Between its tracks a pool robot carries a fast brush that loosens dirt ahead of the suction slots. This part is the brush on one half of that shaft. It is driven by a 12 mm square core at 139 rpm, in both directions, with its axis 29.5 mm above the pool floor. Along the shaft, counted from the robot's middle, a bearing rib ends at 5.4 mm and the frame's bearing begins at 133.4 mm. The recess above leaves 34.5 mm from the axis. It must sweep tiles, concrete and liner without scratching, slip past small steps, and take no more than about 0.3 N m. The water is chlorinated; 80,000 brushes are needed a year.

Soft blades that bend on the floor answer both the liner and the torque limit, so the whole brush is one injection moulding in TPE.

The blades reach a radius of 31.5, which is 2 more than the axis height, so each row presses on the floor as it passes, through about 41 of every 60 degrees of turn, and they clear the recess by 3. Six rows are each cut into twelve blades about 8 wide, with 2.4 gaps, so that a step bends a few blades and not the row. They thin from 2.5 at the root to 1.2 at the tip.

The sleeve is 20.4 across and runs from 9 to 133, between the two bearings. Its square bore is 11.6, so it grips the 12 mm core by stretch and cannot slip round. Two mould halves and two slides meet on the rows of blades, round a square core pin.

The part in build123d (millimetres):

```python
"""Active brush."""

import math
from build123d import *

PULLEY_Z = 137.5
PULLEY_MODULE = 3
PULLEY_TEETH = 17
WHEEL_TEETH = 28
BRUSH_MODULE, STEP_UP_TEETH, PINION_TEETH = 1.5, 40, 14
WHEEL_Z = PULLEY_Z - PULLEY_MODULE * (PULLEY_TEETH + WHEEL_TEETH) / 2
BRUSH_Z = WHEEL_Z - BRUSH_MODULE * (STEP_UP_TEETH + PINION_TEETH) / 2
BLADE_PRESS = 2
BRUSH_SQUARE, BRUSH_X, BRUSH_ROWS, BRUSH_BLADES = 12, (9, 133), 6, 12
BRUSH_BORE = BRUSH_SQUARE - 0.4
ADD = Mode.ADD
CUT = Mode.SUBTRACT
KEEP = Mode.PRIVATE


def spot(axis, u, v, at):
    return Vector(*{"x": (at, u, v), "y": (u, at, v), "z": (u, v, at)}[axis])


def rect(u0, u1, v0, v1, r=0):
    (u0, u1), (v0, v1) = sorted((u0, u1)), sorted((v0, v1))
    return [(u0, v0, r), (u1, v0, r), (u1, v1, r), (u0, v1, r)]


def centred(half_u, half_v, r=0, u=0, v=0):
    return rect(u - half_u, u + half_u, v - half_v, v + half_v, r)


def around(corners):
    """Each corner with the directions in and out of it."""
    points = [Vector(u, v) for u, v, _ in corners]
    return [(p, (p - points[k - 1]).normalized(), (points[(k + 1) % len(points)] - p).normalized(), corners[k][2]) for k, p in enumerate(points)]


def grown(corners, by):
    """An anticlockwise outline, offset outward."""
    moved = []
    for p, a, b, r in around(corners):
        q = p + Vector(a.Y + b.Y, -a.X - b.X) * (by / (1 + a.dot(b)))
        moved.append((q.X, q.Y, r and max(r + by * math.copysign(1, a.cross(b).Z), 0.3)))
    return moved


def sketch(axis, corners, at):
    edges, arcs = [], []
    for p, a, b, r in around(corners):
        half = math.acos(max(min(a.dot(b), 1), -1)) / 2
        ends = (p - a * r * math.tan(half), p + (b - a).normalized() * r * (1 / math.cos(half) - 1), p + b * r * math.tan(half)) if r else (p, p)
        arcs.append([spot(axis, q.X, q.Y, at) for q in ends])
    for before, arc in zip([arcs[-1], *arcs], arcs):
        edges.append(Edge.make_line(before[-1], arc[0]))
        if len(arc) == 3:
            edges.append(Edge.make_three_point_arc(*arc))
    return Face(Wire(edges))


def feature(solids, mode):
    if mode != KEEP:
        add(solids, mode=mode)
    return solids[0] if len(solids) == 1 else solids


def blend(axis, *levels, mode=ADD):
    """A ruled loft through (corners, place) levels."""
    return feature(loft([sketch(axis, *level) for level in levels], ruled=True, mode=KEEP).solids(), mode)


def pad(axis, corners, start, end, draft=1, mode=ADD):
    """An extrusion that narrows toward its end by the draft angle."""
    if not draft:
        return feature(extrude(sketch(axis, corners, start), abs(end - start), dir=spot(axis, 0, 0, end - start).normalized(), mode=KEEP).solids(), mode)
    return blend(axis, (corners, start), (grown(corners, -abs(end - start) * math.tan(math.radians(draft))), end), mode=mode)


def turned(axis, profile, spots=((0, 0),), mode=ADD):
    """A profile of (radius, place), revolved about the axis at each spot."""
    face = Face(Wire.make_polygon([spot(axis, r, 0, at) for r, at in profile]))
    solid = revolve(face, Axis((0, 0, 0), spot(axis, 0, 0, 1)), mode=KEEP).solid()
    return feature([solid.translate(spot(axis, u, v, 0)) for u, v in spots], mode)


def boss(axis, spots, d, start, end, draft=0.6, mode=ADD):
    return turned(axis, [(0, start), (d / 2, start), (d / 2 - abs(end - start) * math.tan(math.radians(draft)), end), (0, end)], spots, mode)


def brick(x0, x1, y0, y1, z0, z1, mode=ADD):
    return pad("z", rect(x0, x1, y0, y1), z0, z1, 0, mode)


def pattern(solid, axis, count, mode=ADD):
    return feature([solid.rotate(axis, 360 * k / count) for k in range(count)], mode)


(start, end), tip = BRUSH_X, BRUSH_Z + BLADE_PRESS
pitch = (end - start + 2.4) / BRUSH_BLADES
with BuildPart() as brush:
    boss("x", [(0, 0)], 20.4, start, end, 0)
    with BuildPart(mode=KEEP) as row:
        pad("x", [(9, -1.3, 0), (tip, -0.6, 0), (tip, 0.6, 0), (9, 1.3, 0)], start, end, 0)
        for k in range(1, BRUSH_BLADES):
            brick(start + k * pitch - 2.4, start + k * pitch, 17, tip + 1, -2, 2, CUT)
    pattern(row.part.rotate(Axis.X, 30), Axis.X, BRUSH_ROWS)
    pad("x", centred(BRUSH_BORE / 2, BRUSH_BORE / 2), start - 1, end + 1, 0, CUT)

result = brush.part
```
